- Turns a robot's forearm about its own length, ±90°, pulled by two cords.
- Datum: the forearm's top face, z up. The forearm takes four M3 screws on Ø43 and has a 17.8 mm spigot, 3 high, with a 13 mm hole for the leads.
- Two 25 × 37 × 7 bearings in the part above, at z = 16 to 23 and 38 to 45. They must stay on the shaft when the forearm hangs.
- Cords of 1.5 mm come on opposite sides from two guide rollers, which both let them go at z = 8, 36 mm before they touch the drum. They run on 25.75 mm from the axis, and pull 272 N at peak, 7 N m.
- The hand's supply and bus leads, 4 and 2.5 mm thick, pass down the middle with their crimped ends on.
- On Earth the outstretched forearm bends it with 4 N m.
- Room round the axis: Ø55 up to z = 14, and Ø33 from there to a roof at z = 49.5.
- 8 a year.

Shaft and cord drum could be two pieces, but then a joint would have to carry the 4 N m of bending. Turned from one bar of 6061-T6, they also run true to each other.

The drum is 53 mm across and 13 mm high. Two grooves with a 50 mm floor lay the cords at the given radius. Each cord goes half round, so a quarter turn is still on at the end of travel, and passes a 1.8 mm hole to a knot in the bore.

The grooves and their holes lie at z = 6 and 10, 2 mm below and above the level at which the rollers let the cords go, and each groove opens from a 1 mm floor to a 2.7 mm mouth. The cords so come in at 3.2° and clear the edges by 0.2 mm. With square grooves at z = 4 and 8, the lower cord would come down 4 mm, at 6.4°, and rub on its groove's upper edge, which would stand 0.5 mm in its way. Its knot, about 4.5 mm thick, would also meet the spigot, whose top would be only 1 mm below the hole's middle; from z = 6 it clears the spigot by 0.75 mm.

A 28.5 mm shoulder at z = 16 carries the lower bearing, and a circlip above z = 45 keeps the upper one on. With 22 mm between them, 4 N m loads each with about 180 N. The lower cord pulls 13.5 mm below the middle of the lower bearing, and adds 272 × 35.5 / 22 = 440 N there and 170 N at the upper one. That makes up to 620 and 350 N; bearings of this size take over 2,000 N at rest.

The 18 mm bore takes the spigot and the leads. It leaves 3.5 mm of wall, where these 4 N m and the cord's 272 N × 13.5 mm = 3.7 N m cause 7,700 / 1,120 = 6.9 MPa, which is little for 6061-T6. The M3 screws are countersunk into the drum's top, so that nothing stands up under the bearing housing.

CAD program (OpenSCAD, mm):

```openscad
// Twist shaft.

$fn = 96;

CLEAR_3 = 3.4;
CORD_HOLE = 1.8;
DRUM_TOP_Z = -447;
TOWER_TOP_Z = -460;
TWIST_SHAFT_D = 24.99;
TWIST_BORE = 18;
TWIST_DRUM_D = 53;
TWIST_SHAFT_TOP = 49;
TWIST_BOLTS = [43, 4];
TWIST_GROOVES = [[50, 5.5, 6.5], [50, 9.5, 10.5], [23.9, 45, 46.3]];  // floors of the two cord grooves; DIN 471 groove for a shaft of 25
TWIST_MOUTH = 2.7;  // width of a cord groove at the drum's rim; its flanks slope, as the cords come in 3.2 degrees askew

function flanks(root, a, b) = [
    [TWIST_DRUM_D / 2, (a + b + TWIST_MOUTH) / 2],
    [root / 2, b],
    [root / 2, a],
    [TWIST_DRUM_D / 2, (a + b - TWIST_MOUTH) / 2]
];

TWIST_PROFILE = concat(
    [
        [0, TWIST_SHAFT_TOP],
        [TWIST_SHAFT_D / 2 - 0.7, TWIST_SHAFT_TOP],
        [TWIST_SHAFT_D / 2, TWIST_SHAFT_TOP - 0.7],
        [TWIST_SHAFT_D / 2, 16],
        [14.25, 16],
        [14.25, 13],
        [TWIST_DRUM_D / 2, 13]
    ],
    flanks(TWIST_GROOVES[1][0], TWIST_GROOVES[1][1], TWIST_GROOVES[1][2]),
    flanks(TWIST_GROOVES[0][0], TWIST_GROOVES[0][1], TWIST_GROOVES[0][2]),
    [[TWIST_DRUM_D / 2, 0], [0, 0]]
);
TWIST_CSK = 7.1;
eps = 0.01;

// A profile of (r, z) revolved about z, less square grooves (root diameter, from, to).
module turned(profile, grooves = []) {
    rotate_extrude()
        difference() {
            polygon(profile);
            for (g = grooves)
                translate([g[0] / 2, g[1]])
                    square([20, g[2] - g[1]]);
        }
}

// Through hole with a 90 degree countersink, down from z = 0.
module countersunk_hole(d, csk_d, depth) {
    translate([0, 0, -depth - eps])
        cylinder(d = d, h = depth + 2 * eps);
    translate([0, 0, -csk_d / 2])
        cylinder(r1 = 0, r2 = csk_d / 2 + eps, h = csk_d / 2 + eps);
}

// Hollow shaft with the cord drum; the forearm, called tower in the names here, hangs under z = 0.
module twist_shaft() {
    drum_h = DRUM_TOP_Z - TOWER_TOP_Z;
    difference() {
        turned(TWIST_PROFILE, [TWIST_GROOVES[2]]);
        translate([0, 0, -1])
            cylinder(d = TWIST_BORE, h = TWIST_SHAFT_TOP + 2);
        for (i = [0 : TWIST_BOLTS[1] - 1])
            rotate([0, 0, 45 + i * 360 / TWIST_BOLTS[1]])
                translate([TWIST_BOLTS[0] / 2, 0, drum_h])
                    countersunk_hole(CLEAR_3, TWIST_CSK, drum_h);
        // each cord goes half round, and is knotted in the bore
        for (i = [0, 1])
            translate([0, 0, (TWIST_GROOVES[i][1] + TWIST_GROOVES[i][2]) / 2])
                rotate([0, 90, 0])
                    cylinder(d = CORD_HOLE, h = 2 * TWIST_DRUM_D, center = true);
    }
}

twist_shaft();
```
